Design a small push-on bush that keeps a plate down on a toy-brick cross axle. The axle is 4.75 mm across with arms 1.8 wide, and stands 4.8 above the plate. Four of them hold the sensor head of a teaching car, so we need 20,000 a year.

Pupils push it on with a thumb and may pull it off again. It must hold at least 9.5 N, the most that one sees when somebody lifts the car level by the head. It should go on either way up.

Measured from the axle's centre and the plate's top: a fixed servo horn passes at 6 mm to one side, and the turning head sweeps past 6.8 mm up. Indoor use, room temperature.

If the whole cross hole gripped the axle, a few hundredths of moulding scatter would decide between loose and immovable. So the hole is clear, 0.15 larger than the axle, and only eight small round pips touch it. One sits on each flank of each arm, leaving 1.7 for the 1.8 arm. The pips crush a little and even out the scatter. I estimate 17 N of hold, but 6 to 34 N over the moulding spread; the loosest may miss 9.5 N. To be tested.

The part is moulded in ABS. Two pins form the cross from both ends and meet at the crests of the pips, at mid-height, so neither has an undercut.

The bush is 7.4 across and 4 high, which keeps it 2.3 from the horn and leaves 0.8 of axle showing. Both ends have a 0.3 lead-in, so either way up works. A groove, 0.6 deep, runs round the outside.

The model, in CadQuery:

```python
"""Brick bush."""

import math
import cadquery as cq

LEAD_IN = 0.3  # chamfer at the mouths of bores and on the ends of shafts
BRICK_D = 4.8
BRICK_ARM = 1.8
BUSH_D = 7.4
BUSH_H = 4
BUSH_GRIP = 0.1
BUSH_PLAY, PIP_R, PIP_X = 0.15, 0.5, 1.5  # the bush's cross hole is clear of the axle, and grips each flank by one crush pip


def brick_cross(z, grow=0.0):
    """The toy-brick axle's section."""
    r, w = (BRICK_D - 0.05 + grow) / 2, (BRICK_ARM + grow) / 2
    a = math.sqrt(r**2 - w**2)
    return (
        cq.Workplane("XY", origin=(0, 0, z))
        .moveTo(a, -w)
        .threePointArc((r, 0), (a, w))
        .lineTo(w, w)
        .lineTo(w, a)
        .threePointArc((0, r), (-w, a))
        .lineTo(-w, w)
        .lineTo(-a, w)
        .threePointArc((-r, 0), (-a, -w))
        .lineTo(-w, -w)
        .lineTo(-w, -a)
        .threePointArc((0, -r), (w, -a))
        .lineTo(w, -w)
        .close()
    )


def cross_lead_in(z, inward, grow, flare):
    """A short length of the cross that is wider (flare 1) or narrower (-1) at z."""
    mouth = brick_cross(z, grow + flare * 2 * LEAD_IN).val()
    inner = brick_cross(z + inward * LEAD_IN, grow).val()
    return cq.Workplane(obj=cq.Solid.makeLoft([mouth, inner], True))


r, pip_y = BUSH_D / 2, (BRICK_ARM - BUSH_GRIP) / 2 + PIP_R
groove = cq.Workplane("XZ").moveTo(r + 0.4, BUSH_H / 2).circle(1).revolve(360, (0, 0, 0), (0, 1, 0))
bush = (
    cq.Workplane("XY")
    .circle(r)
    .extrude(BUSH_H)
    .cut(groove)
    .cut(brick_cross(0, BUSH_PLAY).extrude(BUSH_H))
    .cut(cross_lead_in(0, 1, BUSH_PLAY, 1))
    .cut(cross_lead_in(BUSH_H, -1, BUSH_PLAY, 1))
)

pips = (
    cq.Workplane("XY", origin=(0, 0, BUSH_H / 2))
    .pushPoints([(PIP_X, -pip_y), (PIP_X, pip_y)])
    .sphere(PIP_R)
)
for i in range(4):
    bush = bush.union(pips.rotate((0, 0, 0), (0, 0, 1), 90 * i))

result = bush
```
